This piece is the turning output of a geared joint drive, used five times in a soccer robot, so 1,000 are needed a year; it passes 60 N m at peak. Measured back from its output face, the inner ring of a crossed roller bearing (45 mm bore, 8 mm wide) starts at 3.5 mm, behind a separate clamp ring, and the bearing's fixed ring begins at 53.5 mm diameter. A planet carrier lies against the back at 13 mm: its three 4 mm pins, on a 34 mm circle and up to 0.1 mm out of place, reach through and stand 2.5 mm proud to drive the next piece, which six M4 screws hold on the same circle, 30° from the pins, while a 2 mm encoder rod sits on the axis.

The piece is round and its journal must run true, so I turn it from 7075 bar and drill the circle of holes afterwards. The journal is 0.03 mm under the bearing's bore, which leaves a film for retaining compound. Behind the bearing a 48 mm collar, 1.5 mm thick, stops the inner ring and stays well inside the fixed one.

At 60 N m each pin carries 60 / (3 × 0.017) = 1.2 kN, but only if all three bear. Three tight holes would fight the scatter of the pins. So one hole is 4.0 mm for a press fit and sets the carrier's place; the other two are 4.2 mm and are filled with retaining compound. The six M4 threads run through the full 13 mm. A 25 mm recess, 3 mm deep, lies in the front face, and a 2 mm bore takes the encoder rod.

The part in build123d (millimetres):

```python
"""Medium flange. One of the carrier's pins is pressed in and sets its place; the other two are bedded in retaining compound, so that all three bear."""

import math
from dataclasses import dataclass
from build123d import *

SOCKET_HEAD = {2: 3.8, 2.5: 4.5, 3: 5.5, 4: 7, 5: 8.5}
LEAD_IN = 0.3
RETAINED = 0.03
BEARINGS = {"686": (6, 13, 5, 8.2), "696": (6, 15, 5, 8.9), "6800": (10, 19, 5, 12.9),
            "6900": (10, 22, 6, 13.8), "6802": (15, 24, 5, 17.9), "6804": (20, 32, 7, 23.8)}  # bore, outside, width, inner ring
FRONT_Z, NOSE_Z = -0.5, -1  # front of the housing, and of the plate that its nose sits in
COLLAR = 1.5
CAP_RIM, CAP_FLOOR, BOARD_ROOM, BOARD = 1.5, 1.7, 6.2, 1.6
PLATE = 2.5
PIN_ROOM = 0.2  # on the diameter, in two of the flange's three holes for the planet carrier's pins: it takes up the scatter of their pitch
WEB = 1
ENCODER_PIN = 2
PLUG = (8.3, 11, 4)
PLUG_HEAD = (4.7, 13, 6.5)


@dataclass(frozen=True)
class Stage:
    """A planetary stage with a fixed ring."""
    module: float
    sun: int  # teeth
    ring: int
    planets: int
    width: float

    ratio = property(lambda g: 1 + g.ring / g.sun)
    sun_r = property(lambda g: g.module * g.sun / 2)
    ring_r = property(lambda g: g.module * g.ring / 2)
    tip_r = property(lambda g: g.ring_r - g.module)  # of the ring's teeth
    root_r = property(lambda g: g.ring_r + 1.25 * g.module)


@dataclass(frozen=True)
class Size:
    name: str
    od: float
    length: float
    bearing: tuple  # crossed rollers: bore, outside, width
    nose_d: float
    nose: float
    mount: tuple  # bolt circle, holes, thread
    out: tuple  # bolt circle, thread, dowel
    cap: tuple  # bolt circle, screws, thread
    motor: tuple  # outside, stack, end turns, stator bore, rotor bore
    stages: tuple  # from the output back
    rotor_bearings: tuple
    idler: str  # bearing that the cap's spigot takes
    lip: float  # before the output bearing
    ring_d: float  # of the ring gear: 1.2 tooth depths of rim or more are left under its keyway and set screws
    lock: tuple  # key and set screws of the ring gear: diameter, length, depth in the ring, the screws' angles
    phases: tuple  # the winding's pins: diameter, radius, angle between them
    bridges: tuple  # the half bridge at each of these: radius, shift sideways, length, width
    flutes: tuple = (0, 0)  # count, length

    ratio = property(lambda s: round(math.prod(g.ratio for g in s.stages)))
    shoulder = property(lambda s: NOSE_Z - s.nose)
    lip_z = property(lambda s: FRONT_Z - s.lip)
    bearing_z = property(lambda s: s.lip_z - s.bearing[2])
    flange_z = property(lambda s: s.bearing_z - COLLAR)
    board_back = property(lambda s: CAP_FLOOR + BOARD_ROOM - s.length)
    board_z = property(lambda s: s.board_back + BOARD)
    stack_z = property(lambda s: s.board_z + 2 + s.motor[2])
    stack_top = property(lambda s: s.stack_z + s.motor[1])
    ring_z = property(lambda s: s.stack_top + s.motor[2] + 0.5 + PLATE)
    gear_z = property(lambda s: round(s.flange_z - sum(WEB + g.width for g in s.stages) - 0.4, 2))
    nest = property(lambda s: s.ring_z - s.gear_z)  # how far the first stage reaches into the rotor
    plate_d = property(lambda s: s.motor[0] - 2)
    rim_z = property(lambda s: s.cap[2] + 0.5 - s.length)  # outer face of the cap's rim
    end_z = property(lambda s: s.rim_z + CAP_RIM)
    hump_d = property(lambda s: s.cap[0] - SOCKET_HEAD[s.cap[2]] - 0.5)
    board_d = property(lambda s: s.motor[0] - 1)
    board_screw = property(lambda s: s.board_d / 2 - 3.5)
    shaft = property(lambda s: BEARINGS[s.rotor_bearings[0]][0])
    hexagon = property(lambda s: min(s.shaft - 1, 8))  # across the flats of the sun shaft's end
    seat_z = property(lambda s: s.gear_z - (7 if s.nest else 9))  # shoulder of the rear rotor bearing
    sleeve_z = property(lambda s: s.seat_z - BEARINGS[s.rotor_bearings[1]][2])
    web_z = property(lambda s: s.sleeve_z - 0.7)
    magnet_z = property(lambda s: s.board_z + 2.2)
    lamp_z = property(lambda s: s.board_z + 2)
    socket_r = property(lambda s: s.board_d / 2 - 2.5)
    plug_z = property(lambda s: s.board_back - 0.3 - PLUG[2] + PLUG_HEAD[2] / 2)  # middle of the plug's head
    middle = property(lambda s: (s.length + 1) / 2)  # output face to the middle of a fork


MEDIUM = Size("Medium", 80, 62, (45, 61, 8), 65, 5, (73, 6, 3), (34, 4, 4), (74.5, 6, 3), (70, 18, 2.5, 51, 40),
              stages=(Stage(0.7, 20, 80, 4, 6), Stage(0.7, 20, 80, 4, 3.1)),  # 5 x 5
              rotor_bearings=("6800", "6900"), idler="6804", lip=3, ring_d=66, lock=(4, 8, 2, (60, 120, 240, 300)), phases=(2, 29.5, 127), bridges=(24.5, 2, 14, 5.5), flutes=(18, 30))
DOWN = (Align.CENTER, Align.CENTER, Align.MAX)


def circle_of(d, count, start=None):
    """Evenly spaced points, by default symmetric about both axes with none on x."""
    start = 180 / count if start is None else start
    return [(d / 2 * math.cos(a), d / 2 * math.sin(a)) for a in (math.radians(start + 360 * k / count) for k in range(count))]


def broken(points):
    """A closed profile; a third number chamfers that corner."""
    out = []
    for k, p in enumerate(points):
        if len(p) == 2:
            out.append(p)
            continue
        for q in (points[k - 1], points[(k + 1) % len(points)]):
            f = p[2] / math.dist(p[:2], q[:2])
            out.append((p[0] + f * (q[0] - p[0]), p[1] + f * (q[1] - p[1])))
    return out


def outline(points, plane=Plane.XY):
    """A sketch through corner points; a third number rounds that corner."""
    stops = []
    for k, p in enumerate(points):
        here = Vector(*p[:2])
        if len(p) == 2:
            stops.append((here, None, here))
            continue
        a, b = ((Vector(*q[:2]) - here).normalized() for q in (points[k - 1], points[(k + 1) % len(points)]))
        half = math.acos(a.dot(b)) / 2
        stops.append((here + a * (p[2] / math.tan(half)), here + (a + b).normalized() * (p[2] / math.sin(half) - p[2]), here + b * (p[2] / math.tan(half))))
    edges = []
    for (start, mid, end), following in zip(stops, stops[1:] + stops[:1]):
        if mid is not None:
            edges.append(Edge.make_three_point_arc(start, mid, end))
        edges.append(Edge.make_line(end, following[0]))
    return upright(Face(Wire(edges)), plane)


def upright(face, plane):
    return plane * (face if face.normal_at().Z > 0 else -face)


def turned(profile):
    return outline(broken(profile), Plane.XZ)


def drilled(d, depth):
    """Cuts along -z at the current locations."""
    Cylinder(d / 2, depth, align=DOWN, mode=Mode.SUBTRACT)


def on(plane, points):
    """Places for holes: points on a plane or a place."""
    place = plane if isinstance(plane, Location) else Location(plane)
    return Locations(*(place * Pos(*p) for p in points))


def top(z):
    return Pos(0, 0, z)


def out_screws(size):
    return circle_of(size.out[0], 6, 0)


def out_dowels(size):
    return circle_of(size.out[0], 3, 90)


def flange_profile(s):
    r, hollow = (s.bearing[0] - RETAINED) / 2, s.out[0] / 2 - s.out[1] / 2 - 2.5
    return [(ENCODER_PIN / 2, -3), (hollow, -3), (hollow, 0, LEAD_IN), (r, 0, LEAD_IN), (r, s.bearing_z), (s.bearing[0] / 2 + COLLAR, s.bearing_z), (s.bearing[0] / 2 + COLLAR, s.flange_z, LEAD_IN), (ENCODER_PIN / 2, s.flange_z)]


s = MEDIUM

pressed, *bedded = out_dowels(s)
with BuildPart() as flange:
    revolve(turned(flange_profile(s)), Axis.Z)
    with on(top(0), out_screws(s)):
        drilled(s.out[1], -s.flange_z)
    with on(top(0), [pressed]):
        drilled(s.out[2], -s.flange_z)
    with on(top(0), bedded):
        drilled(s.out[2] + PIN_ROOM, -s.flange_z)

result = flange.part
```
